A direct-drive gimbal motor needs a shaft that joins its rotor to the next link and lets cables through the middle. Heights are from the back of the motor's flange toward the rotor.

- Two bearings, 6 × 10 × 3, at 0 to 3.0 and 3.8 to 6.8; their inner rings are Ø6.9 outside. A retaining ring 0.7 long is bonded on behind them.
- Windings reach up to 6.5.
- The magnet comes in a steel ring, Ø17.8 outside, with a Ø16.6 seat that ends at 8.0.
- The next link is a flat plastic web, 1.2 thick, bearing at 8.8. It has a Ø7.4 centring hole and takes three M1.4 screws on Ø13.
- A cable plug needs a 4.2 passage inside a 0.1 thick liner.
- Worst load: a bending moment of 409 N·mm at the front bearing. Torque is only 4.7 mN·m.
- Low mass, since one motor carries the other. 40,000 a year.

Bending governs here, not torque. I turn tube and disc from one piece of 7075-T6, so that no press fit has to carry the 409 N·mm. A Ø5.98 journal with a 5.0 bore sees 409 / 10.7 = 38 MPa, far below what the alloy bears, and leaves 4.8 inside the liner.

A Ø6.9 collar stops the front bearing's inner ring, and the disc starts at 7.0, 0.5 above the windings. The magnet ring centres on a Ø16.58 step and stops against the Ø17.8 rim. Journal, step and hub are cut in one chucking, so they run true to each other.

The disc is 1.8 thick, which gives an M1.4 thread six turns. A Ø7.2 hub, 0.6 high, centres the link. Three arc-shaped slots between the screws take out about 132 mm³, or 0.37 g. The ends of the bore are chamfered for the liner and the cables.

The model, in build123d:

```python
"""Hollow shaft. Of yaw and roll. It is one piece with the disc that the next link is screwed to, so that no fit carries the overhung head."""

from math import cos, radians, sin
from types import SimpleNamespace
from build123d import *

SCREW_D = 1.4
LARGE = SimpleNamespace(
    flange_d=18.2, flange_t=1.8, hole_r=7.8, step_d=11.4, tube_d=10.8, tube_l=6.8, lip_d=8.8,
    bearing_bore=6.0, bearing_d=10.0, bearing_w=3.0, bearing_z=0.0, shaft_bore=5.0,  # MR106ZZ
    stator_d=15.2, stator_z=3.8, stack_l=2.2, ring_d=11.7, tooth_tip=0.3, coil_w=2.8, coil_rise=0.5, phase_r=6.7,
    magnet_d=17.0, magnet_z=3.6, magnet_l=2.6, board_d=18.0, hall_r=8.0, land_r=7.7, washer_t=0.12, washer_free=0.8)
BEARING_RING = 0.45
RETAINER_L = 0.7
ROTOR_BACK_Z = 8.8
MOTOR_L = 9.4
WINDOW_D, WINDOW_ARC, WINDOW_ANGLES = 3.0, 56, (30, 150, 270)
DISC_Z, DISC_HUB_D, DISC_WINDOW_R, DISC_HOLE_R, DISC_SCREW_ANGLES = 7.0, 7.2, 5.9, 6.5, (90, 210, 330)  # the disc on a hollow shaft
RING_D, RING_SEAT_D, RING_TOP_Z = 17.8, 16.6, 8.0  # the steel ring round the large magnet
EDGE_BREAK, BOND = 0.15, 0.02  # BOND: play on the diameter of a bonded seat


def polar(radius, angles):
    return [(radius * cos(radians(a)), radius * sin(radians(a))) for a in angles]


def outline(plane, *corners):
    """A closed sketch through corners; a third number rounds that corner."""
    with BuildSketch(plane) as sketch:
        Polygon(*[c[:2] for c in corners], align=None)
        for corner in corners:
            if len(corner) == 3:
                fillet(sketch.vertices().sort_by_distance((*corner[:2], 0))[0], corner[2])
    return sketch.sketch


def window_ends(radius):
    """Centres of the starts, and of the ends, of a rotor's three windows."""
    return [polar(radius, [angle + side * WINDOW_ARC / 2 for angle in WINDOW_ANGLES]) for side in (-1, 1)]


def rotor_windows(radius):
    with BuildSketch(Plane.XY.offset(ROTOR_BACK_Z)) as sketch:
        for start, end in zip(*window_ends(radius)):
            SlotArc(Edge.make_three_point_arc(start, (Vector(start) + Vector(end)).normalized() * radius, end), WINDOW_D)
    return sketch.sketch


c, bore, start = EDGE_BREAK, LARGE.shaft_bore / 2, LARGE.bearing_z - RETAINER_L
journal, collar, spigot, rim, hub = (LARGE.bearing_bore - BOND) / 2, LARGE.bearing_bore / 2 + BEARING_RING, (RING_SEAT_D - BOND) / 2, RING_D / 2, DISC_HUB_D / 2
with BuildPart() as shaft:
    revolve(outline(Plane.XZ, (bore + c, start), (journal - c, start), (journal, start + c), (journal, LARGE.tube_l), (collar, LARGE.tube_l), (collar, DISC_Z),
                    (spigot - c, DISC_Z), (spigot, DISC_Z + c), (spigot, RING_TOP_Z), (rim, RING_TOP_Z), (rim, ROTOR_BACK_Z - 2 * c), (rim - 2 * c, ROTOR_BACK_Z),
                    (hub, ROTOR_BACK_Z), (hub, MOTOR_L - 2 * c), (hub - 2 * c, MOTOR_L), (bore + c, MOTOR_L), (bore, MOTOR_L - c), (bore, start + c)), Axis.Z)
    extrude(rotor_windows(DISC_WINDOW_R), amount=DISC_Z - ROTOR_BACK_Z, mode=Mode.SUBTRACT)
    with Locations([(x, y, ROTOR_BACK_Z) for x, y in polar(DISC_HOLE_R, DISC_SCREW_ANGLES)]):
        Hole(SCREW_D / 2)

result = shaft.part
```
